You are designing the first wheel of a servo's reduction gear, the fastest one after the motor, where most of the noise arises.

Datum: the shoulder of the brass pinion that carries it, measured along the stub. The stub has 12 teeth of module 0.3, shift +0.4, turned down to 3.8 mm across; it is 1.4 mm long and its end runs on a bush. Beyond the shoulder, another wheel turns 0.5 mm away.

The driver has 10 teeth of module 0.3, 20 degrees, shift +0.45, on 9.0 mm centres, and reaches from -0.1 to 1.8 mm. The reduction is 5:1.

Speed is 2,900 rpm. At stall the torque is 27 mN m for 2 s, both ways. Expect grease and damp air. 50,000 a year.

Noise decides the material: unfilled nylon runs quietly against a metal pinion. The load allows it. 27 mN m at 7.5 mm radius is 3.6 N, and on a 1.3 mm face of module 0.3 with a form factor of 0.3 that makes about 31 MPa at the tooth root.

The ratio asks for 50 teeth. Their shift of -0.45 balances the driver's, so the centres stay at 9.0 mm. Nylon swells in damp air, so the teeth are thinned by 0.06 mm.

Moulding gives teeth and socket in one shot. The socket copies the stub's twelve teeth, 0.09 mm tight, so torque passes by form and the grip only holds the wheel in place. A conical mouth on the shoulder side, 4.0 mm wide, guides the stub in.

At 1.3 mm the wheel is 0.1 mm shorter than the stub. The brass end runs on the bush, and the nylon stays clear of it.

CAD program (build123d, mm):

```python
"""Wheel 1. It lies on the face that its pinion enters."""

from collections import namedtuple
from math import acos, cos, degrees, pi, radians, tan
from build123d import *

DRAFT = 0.5
LEAD_IN = 0.3
PRESSURE_ANGLE = 20
BACKLASH, NYLON_BACKLASH = 0.015, 0.06  # off each gear's teeth; nylon swells
Gear = namedtuple("Gear", "module teeth shift backlash", defaults=[BACKLASH])
WHEEL_1 = Gear(0.3, 50, -0.45, NYLON_BACKLASH)
PINION_1 = Gear(0.3, 12, 0.4)
GRIP = 0.02
PLASTIC_GRIP = 0.09
Pin = namedtuple("Pin", "d length bush_d")
LONG_PIN = Pin(2, 14, 3.5)
Pinion = namedtuple("Pinion", "gear pin length stub_d stub_l grip", defaults=[GRIP])  # the stub: turned-down teeth that are pressed into the wheel
STEM_1 = Pinion(PINION_1, LONG_PIN, 3.9, 3.8, 1.4, PLASTIC_GRIP)
MOUTH_OVER = 0.2  # a socket's lead-in opens so much wider than its stub
FACE_1 = 1.3
BASE = (Align.CENTER, Align.CENTER, Align.MIN)


def lean(height, angle=DRAFT):
    return height * tan(radians(angle))


def tip_d(gear):
    return gear.module * (gear.teeth + 2 + 2 * gear.shift)


def root_d(gear):
    return gear.module * (gear.teeth - 2.5 + 2 * gear.shift)


def tooth_points(gear, tip=None, grow=0.0):
    """Root, foot, middle and tip of one involute flank, as (radius, half angle). grow: added all round."""
    alpha, pitch_r = radians(PRESSURE_ANGLE), gear.module * gear.teeth / 2
    base_r, root_r, tip_r = pitch_r * cos(alpha), root_d(gear) / 2 + grow, (tip or tip_d(gear)) / 2 + grow
    thickness = gear.module * (pi / 2 + 2 * gear.shift * tan(alpha)) - gear.backlash + 2 * grow

    def half(r):
        a = acos(min(base_r / r, 1))
        return degrees(thickness / (2 * pitch_r) + tan(alpha) - alpha - tan(a) + a)

    foot_r = max(base_r, root_r)
    return [(r, half(r)) for r in (root_r, foot_r, (foot_r + tip_r) / 2, tip_r)]


def toothed(gear, tip=None, grow=0.0):
    """A spur gear's outline, with a tooth on +x."""
    root, foot, middle, top = tooth_points(gear, tip, grow)
    step, edges = 360 / gear.teeth, []
    for k in range(gear.teeth):
        def at(point, side, turn=k * step):
            return Vector(point[0], 0).rotate(Axis.Z, turn + side * point[1])
        for side in (-1, 1):
            edges.append(Edge.make_three_point_arc(at(foot, side), at(middle, side), at(top, side)))
            if foot != root:
                edges.append(Edge.make_line(at(root, side), at(foot, side)))
        edges.append(Edge.make_three_point_arc(at(top, -1), at(top, 0), at(top, 1)))
        edges.append(Edge.make_three_point_arc(at(root, 1), at((root[0], step / 2), 1), at(root, -1, (k + 1) * step)))
    face = Face(Wire(edges))
    return face if face.normal_at().Z > 0 else -face


def socket(stem):
    """The hole in a wheel that grips a pinion's stub."""
    return toothed(stem.gear, stem.stub_d, -stem.grip / 2)


def cone(d, height, angle=DRAFT, align=BASE, mode=Mode.ADD):
    """A drafted boss or hole that is d across at its root and stands up (BASE) or hangs down (Align.MAX in z)."""
    radii = (d / 2, d / 2 - lean(height, angle))
    return Cone(*(radii if align == BASE else radii[::-1]), height, align=align, mode=mode)


def mouth(d, align=BASE, size=LEAD_IN):
    """The lead-in of a hole that is entered from below (BASE) or from above (Align.MAX in z)."""
    return cone(d + 2 * size, size, 45, align, Mode.SUBTRACT)


def socket_mouth(stem, align=BASE):
    """The lead-in of a toothed socket, from beyond its stub's tips down to the roots."""
    size = (stem.stub_d + MOUTH_OVER - root_d(stem.gear)) / 2 + 0.1
    return mouth(stem.stub_d + MOUTH_OVER - 2 * size, align, size)


with BuildPart() as wheel:
    extrude(toothed(WHEEL_1), amount=FACE_1)
    extrude(socket(STEM_1), amount=FACE_1, mode=Mode.SUBTRACT)
    socket_mouth(STEM_1)

result = wheel.part
```
